When a die cart docks, this piece hooks behind the press table's lip and holds the cart there. It is carried by two levers, 20 mm thick and centred 50 mm either side of the latch's middle, whose upright front faces lie 47 mm ahead of their common pivot and reach from 57 to 84 mm above it; they swing 30 degrees down to shut. The lip is upright, 28 mm thick, with its front face 60 mm ahead of the pivot and its top 13 mm above it; behind it 45 mm is free, 25 mm deep. One latch may have to hold 16 kN when a die drags on one side, knocks against the lip are normal, and 40 pieces are needed yearly.

The hooking face must stand upright when the latch is shut, or the lip would wedge it open. So I mill that face at 30 degrees to the piece's own upright. After the swing it stands 90 mm ahead of the pivot, 2 mm behind the lip, and still above the pivot, where the pull keeps the latch shut.

The body is 45 mm long and 124 mm wide, across both levers. Its neck is 25 mm high and the barb hangs 12 mm lower.

The pull acts below the neck and pries its lower edge off the levers. I therefore place the two M8 screws low, 18.5 mm under the top, where each takes about 17 kN; two M6 sit above them. All heads are sunk in counterbores, clear of the table.

Knocks on a narrow edge call for 42CrMo4, hardened and tempered after milling. Four shallow 5 mm holes are drilled in the front.

The part in CadQuery (millimetres):

```python
"""Latch nose, drawn with the latch open: x runs forward, z up.

The origin lies midway between the levers, at the top of their front faces: 47 mm ahead of the pivot and 84 mm above it.
In the cart's own sizes, used below, the pivot is at x = 2140 and z = 292.
"""

import math
import cadquery as cq

SIDES = (-1, 1)
LATCH_RANGE = (0, 30)
LATCH_W = 124
LATCH_NOSE_X = (2187, 2232)
LATCH_TOP = 376
LATCH_NECK = 351
LATCH_BARB = 339
LATCH_SCREWS = {8: (48, 357.5), 6: (54, 369)}  # by thread: from the nose's middle, and from the floor
BARB_ROOT, LATCH_HOLE_D, LATCH_HOLES = 23, 5, [(y, 355) for y in (-27, -7, 7, 27)]
CLEAR = {3: 3.4, 4: 4.5, 5: 5.5, 6: 6.6, 8: 9, 10: 11, 12: 13.5, 16: 17.5, 20: 22}
COUNTERBORE = {6: (10.5, 6.5), 8: (14, 8.5)}


def size(span):
    return span[1] - span[0]


def shifted(points, u, v):
    return [(a + u, b + v) for a, b in points]


BARB_ANGLE = LATCH_RANGE[1]

reach = size(LATCH_NOSE_X)
barb = BARB_ROOT + (LATCH_NECK - LATCH_BARB) * math.tan(math.radians(BARB_ANGLE))
profile = [(0, LATCH_NECK), (BARB_ROOT, LATCH_NECK), (barb, LATCH_BARB), (reach, LATCH_BARB), (reach, LATCH_TOP), (0, LATCH_TOP)]
nose = cq.Workplane("XZ").polyline(shifted(profile, 0, -LATCH_TOP)).close().extrude(LATCH_W / 2, both=True)

front = cq.Workplane("YZ", origin=(reach, 0, 0))
for thread, (y, z) in LATCH_SCREWS.items():
    diameter, depth = COUNTERBORE[thread]
    nose = (
        nose.copyWorkplane(front)
        .pushPoints([(s * y, z - LATCH_TOP) for s in SIDES])
        .cboreHole(CLEAR[thread], diameter, depth)
    )
nose = nose.copyWorkplane(front).pushPoints(shifted(LATCH_HOLES, 0, -LATCH_TOP)).hole(LATCH_HOLE_D, 10)

result = nose
```
